- Job: holds 96 visible samples of up to 100 µL through thermal cycling, then is discarded. Users must see which way round it goes.
- Datum: plane of the well tips, centre of the well grid.
- Block: 12 x 8 conical pockets at 9 mm pitch, 17° included, 6.0 mm across at the block's top face, 11 mm above datum. Pockets are relieved under the tips; the face extends past the plate.
- Above: film and heated cover, both 115 x 75 mm and centred. The cover presses with 300 N at 105 °C.
- Cap plugs seal in a 5.46 mm bore.
- Gripper: 26 N, jaws 25 mm wide, middle of the long sides.
- Removal hooks, 1.5 mm thick, pass between block and frame.
- Holder opening: 128 x 87 mm.
- Spun at 2,000 g with the cones supported.
- From -20 to 105 °C; autoclaved once, empty.
- Mass: 25 g at most.
- Quantity: 2,000,000 a year.

Heat must pass quickly through the wells, yet the frame has to survive a gripper. I put both in one injection moulding of clear medical polypropylene, which stands the cover's 105 °C and keeps the mass to 22 g.

The cones match the pockets and are 0.25 mm thick, so heat crosses in about 0.7 s. Barrels of 0.35 to 0.48 mm carry the cover's 3.1 N a well down to them. Separate rims, 0.7 mm high, concentrate that load on the film: 300 N over 945 mm² is 0.32 MPa.

Deck and skirt are 1.3 mm thick. With the jaw at the foot of the lip, 5.5 mm below the deck, the skirt's root sees 6 x 26 x 5.5 / (25 x 1.3²) = 20 MPa, against a yield near 30.

The skirt stops 13.2 mm above the tips, leaving 2.2 mm over the block for the hooks. A raised edge keeps the film over the mouths, and one cut corner shows which way round the plate goes.

The part in build123d (millimetres):

```python
"""Plate."""

from math import cos, radians, sin, sqrt, tan
from build123d import *

COLUMNS, ROWS, PITCH = 12, 8, 9
SHOULDER_D, SHOULDER_Z, CONE_ANGLE = 6.0, 11, 17  # the cone bears in its pocket before the tip does
CONE_WALL = 0.25
BARREL_D = 6.4  # under the deck
WELL_DEPTH = 20.2  # to a small flat floor; round it the ball end is as thin as the cone
BORE_D, BORE_DRAFT = 5.46, 0.5  # takes the plugs of 0.2 mL cap strips
LEAD_IN, LEAD_IN_ANGLE = 0.6, 20  # for caps and pipette tips
RIM_D, RIM_H, RIM_DRAFT = 7.0, 0.7, 5  # the rims' tops are the land for sealing film
LENGTH, WIDTH = 124.4, 84.0  # over the skirt, at its foot
DECK_Z = 20.0
DECK_T, SKIRT_T = 1.3, 1.3  # thick enough for a gripper's squeeze on the lip
SKIRT_Z = 13.2  # the foot stays clear of the block when the cones are seated
LIP_W, LIP_H = 0.7, 1.0
EDGE_H, EDGE_T, EDGE_SET_IN = 2.6, 0.7, 0.5
CORNER_CUT = 6.0  # marks A12
CORNER_R, LEAST_R = 1.0, 0.5
ROOT_R = 0.25  # inside corners
DRAFT = 1
BAY_DEPTH, BAY_ANGLE = 1.1, 25
LONG_BAY, LONG_BAY_PITCH, SHORT_BAY = 26, 52.5, 31
RIM_Z = DECK_Z + RIM_H
UNDER_DECK_Z = DECK_Z - DECK_T


def outline(inset, z):
    """The plan of the side wall at height z, so far inside the foot of the skirt."""
    x, y = LENGTH / 2 - inset, WIDTH / 2 - inset
    cut = CORNER_CUT - inset * (1 - tan(radians(45 / 2)))

    def bay(middle, length):
        """Its four corners, as (along the side, into the plate)."""
        mouth = length / 2 + inset * tan(radians(BAY_ANGLE / 2))
        floor = mouth - BAY_DEPTH / tan(radians(BAY_ANGLE))
        return [(middle - mouth, 0), (middle - floor, BAY_DEPTH), (middle + floor, BAY_DEPTH), (middle + mouth, 0)]

    long_side = bay(-LONG_BAY_PITCH / 2, LONG_BAY) + bay(LONG_BAY_PITCH / 2, LONG_BAY)
    short_side = bay(0, SHORT_BAY)
    with BuildSketch(Plane.XY.offset(z)) as plan:
        Polygon((-x, -y), *[(s, d - y) for s, d in long_side],
                (x, -y), *[(x - d, s) for s, d in short_side],
                (x, y - cut), (x - cut, y), *[(-s, y - d) for s, d in long_side],
                (-x, y), *[(d - x, -s) for s, d in short_side], align=None)
        fillet(plan.vertices(), max(CORNER_R - inset, LEAST_R))
    return plan.sketch


def well_section():
    """Half the section of one well, radius against height: tip, cone, barrel and rim."""
    half = radians(CONE_ANGLE / 2)
    apex_z = SHOULDER_Z - SHOULDER_D / 2 / tan(half)
    inner_apex_z = apex_z + CONE_WALL / sin(half)
    floor_z, bore_z, bore_slope = RIM_Z - WELL_DEPTH, RIM_Z - LEAD_IN, tan(radians(BORE_DRAFT))
    knee_z = (BORE_D / 2 - bore_z * bore_slope + inner_apex_z * tan(half)) / (tan(half) - bore_slope)  # bore meets cone
    ball_r = -apex_z * sin(half) / (1 - sin(half))  # the ball end, tangent to the cone
    inner_r = ball_r - CONE_WALL
    floor_r = sqrt(inner_r ** 2 - (ball_r - floor_z) ** 2)
    collar = RIM_D / 2 + 2 * ROOT_R  # the well's share of the deck
    with BuildSketch(Plane.XZ) as section:
        with BuildLine():
            outside = RadiusArc((0, 0), (ball_r * cos(half), ball_r - ball_r * sin(half)), -ball_r)
            inside = RadiusArc((floor_r, floor_z), (inner_r * cos(half), ball_r - inner_r * sin(half)), -inner_r)
            Polyline(outside @ 1, (SHOULDER_D / 2, SHOULDER_Z), (BARREL_D / 2, UNDER_DECK_Z),
                     (collar, UNDER_DECK_Z), (collar, DECK_Z), (RIM_D / 2, DECK_Z),
                     (RIM_D / 2 - RIM_H * tan(radians(RIM_DRAFT)), RIM_Z),
                     (BORE_D / 2 + LEAD_IN * tan(radians(LEAD_IN_ANGLE)), RIM_Z), (BORE_D / 2, bore_z),
                     ((knee_z - inner_apex_z) * tan(half), knee_z), inside @ 1)
            Polyline(inside @ 0, (0, floor_z), (0, 0))
        make_face()
        roots = [section.vertices().sort_by_distance(at)[0] for at in ((BARREL_D / 2, UNDER_DECK_Z), (RIM_D / 2, DECK_Z))]
        chamfer(roots, ROOT_R)  # a bevel for the blend into the deck
    return section.sketch


with BuildPart() as well:
    revolve(well_section(), Axis.Z)

with BuildPart() as plate:
    # Lip, skirt and raised edge, each set in from the one below
    extrude(outline(-LIP_W, SKIRT_Z), LIP_H, taper=DRAFT)
    extrude(outline(0, SKIRT_Z), DECK_Z - SKIRT_Z, taper=DRAFT)
    extrude(outline(EDGE_SET_IN, DECK_Z), EDGE_H, taper=DRAFT)
    ledges = plate.faces().filter_by(Plane.XY).sort_by(Axis.Z)[1:3]
    fillet([edge for ledge in ledges for edge in ledge.inner_wires()[0].edges()], ROOT_R)
    # Hollowed from below and from above, leaving the deck
    extrude(outline(SKIRT_T, SKIRT_Z), UNDER_DECK_Z - SKIRT_Z, taper=DRAFT, mode=Mode.SUBTRACT)
    fillet(plate.edges(Select.LAST).group_by(Axis.Z)[-1], ROOT_R)
    extrude(outline(EDGE_SET_IN + EDGE_T, DECK_Z), EDGE_H, taper=-DRAFT, mode=Mode.SUBTRACT)
    fillet(plate.edges(Select.LAST).group_by(Axis.Z)[0], ROOT_R)
    # Wells, each let into a hole through the deck
    with GridLocations(PITCH, PITCH, COLUMNS, ROWS):
        Hole(SHOULDER_D / 2)
        add(well.part)

result = plate.part
```
